Each of the twelve teeth in an underwater motor needs a winding, 24,000 a year in all, and four in series make a phase that carries 15 A for good and 30 A at peak in a water-cooled, resin-filled core. The insulated tooth is 4.0 mm wide and 28.4 mm long, with room for wire from 11.9 to 18.3 mm from the motor's axis, half of the slot on each side, and 4 mm beyond each end; the slot's mouth is 2.1 mm wide. Every turn per tooth adds about 0.0067 N m an ampere and 0.060 is wanted, while both ends must reach through 1.3 mm holes in a board that lies 5.5 to 6.7 mm behind the core's rear face.

The torque constant sets the turns: 0.060 / 0.0067 is nine. One thick wire would be stiff to lay round a 4 mm tooth, so each turn is four enamelled copper strands of 0.45 mm in hand, 0.64 mm² together. They pass the 2.1 mm mouth side by side. At 15 A that is 24 A/mm², which only a water-cooled winding stands.

The machine lays six turns outward from the tooth's root, then three back over them. Nine in one layer would need 9 x 0.98 = 8.8 mm along the tooth, and there are 6.4. The second layer stays short because the slot is shared with the next coil.

The bundle turns the tooth's corners on a 1.2 mm radius. Both tails run straight back, 7.4 mm behind the core, so they stand 0.7 mm proud of the board for soldering.

CAD program (OpenSCAD, mm):

```openscad
// Coil.

$fn = 96;

BASE_H = 12.6;
RUNNING_GAP = 0.4;
CAN_Z = BASE_H + RUNNING_GAP;
POCKET_PLAY = 0.2;  // along a rotor magnet, for its glue; the core starts level with the magnets
RING_SEAT_H = 2.8;
MAGNET_Z = CAN_Z + RING_SEAT_H + POCKET_PLAY;
SHEET_T = 0.35;
SHEETS = 79;  // a sheet more or less sets the stack's length
VARNISH_T = 0.005;  // the strip's own bonding varnish between two sheets, as baked
SHEET_PITCH = SHEET_T + VARNISH_T;
CORE_L = SHEET_PITCH * SHEETS - VARNISH_T;
CORE_Z = MAGNET_Z;
TOOTH_W = 3.6;
INSULATION_T = 0.2;
STRANDS = 4;  // in hand; copper fills 44% of a slot
STRAND_D = 0.45;
STRAND_OVER_ENAMEL = 0.49;
WIRE_D = STRAND_D * sqrt(STRANDS);  // they are drawn as one wire of the same copper
WIRE_PITCH = STRAND_OVER_ENAMEL * sqrt(STRANDS);
FIRST_ROW = 12.9;  // along the tooth, from the axis
WIRE_BEND_R = 1.2;  // round the tooth's corners
LAYER_ROWS = [[1, [0, 1, 2, 3, 4, 5]], [2, [5, 4, 3]]];
PASSES = [for (l = LAYER_ROWS) for (row = l[1]) for (side = [1, -1]) [row, side * l[0]]];
END_LAYERS = [for (i = [1:11]) 1, 2, 2, 3, 2, 2, 2];  // of the end turns between them; one crosses the turn that climbs
BOARD_Z = 9.3;
SOLDER_H = 0.7;
TAIL_Z = BOARD_Z - SOLDER_H;

// Where a pass lies beside the tooth along +x.
function wire_spot(row, layer) =
    let (across = TOOTH_W / 2 + INSULATION_T + (abs(layer) - 0.5) * WIRE_PITCH)
    [FIRST_ROW + row * WIRE_PITCH, sign(layer) * across];

// The wire's centre line from tail to tail, above the core's rear face, before its corners are rounded.
function wire_corners() =
    let (
        rises = [for (layer = END_LAYERS) INSULATION_T + WIRE_BEND_R + (layer - 1) * WIRE_PITCH],
        levels = [
            TAIL_Z - CORE_Z,
            for (k = [0:len(rises) - 1]) (k % 2 == 1 ? -rises[k] : CORE_L + rises[k]),
            TAIL_Z - CORE_Z
        ]
    )
    [for (i = [0:len(PASSES) - 1])
        let (spot = wire_spot(PASSES[i][0], PASSES[i][1]))
        for (z = [levels[i], levels[i + 1]]) [spot[0], spot[1], z]];

// A vector square to the wire, carried by angle a round a bend from direction d to direction e.
function turned(u, d, e, a) = u + (u * e) * ((cos(a) - 1) * e - sin(a) * d);

// The same vector on the wire's k-th straight.
function side_at(k, dirs) =
    k == 0 ? [1, 0, 0] : turned(side_at(k - 1, dirs), dirs[k - 1], dirs[k], 90);

// The wire's outline at a point of its centre line.
function ring(centre, along, side) =
    let (other = cross(along, side))
    [for (j = [0:$fn - 1])
        let (a = 360 * j / $fn)
        centre + WIRE_D / 2 * (cos(a) * side + sin(a) * other)];

// Its origin is the middle of the core's rear face; both tails reach through the joint board.
module coil() {
    corners = wire_corners();
    last = len(corners) - 1;
    dirs = [for (k = [0:last - 1])
        (corners[k + 1] - corners[k]) / norm(corners[k + 1] - corners[k])];
    sides = [for (k = [0:last - 1]) side_at(k, dirs)];
    bend_steps = $fn / 4;

    rings = [
        ring(corners[0], dirs[0], sides[0]),
        for (k = [1:last - 1])
            let (d = dirs[k - 1], e = dirs[k])
            for (s = [0:bend_steps])
                let (a = 90 * s / bend_steps)
                ring(
                    corners[k] + WIRE_BEND_R * ((sin(a) - 1) * d + (1 - cos(a)) * e),
                    cos(a) * d + sin(a) * e,
                    turned(sides[k - 1], d, e, a)
                ),
        ring(corners[last], dirs[last - 1], sides[last - 1])
    ];
    end = (len(rings) - 1) * $fn;

    polyhedron(
        points = [for (r = rings) for (p = r) p],
        faces = [
            [for (j = [0:$fn - 1]) j],
            for (i = [0:len(rings) - 2])
                for (j = [0:$fn - 1])
                    let (
                        p = i * $fn + j,
                        q = i * $fn + (j + 1) % $fn
                    )
                    for (face = [[q, p, p + $fn], [q, p + $fn, q + $fn]]) face,
            [for (j = [0:$fn - 1]) end + $fn - 1 - j]
        ],
        convexity = 20
    );
}

coil();
```
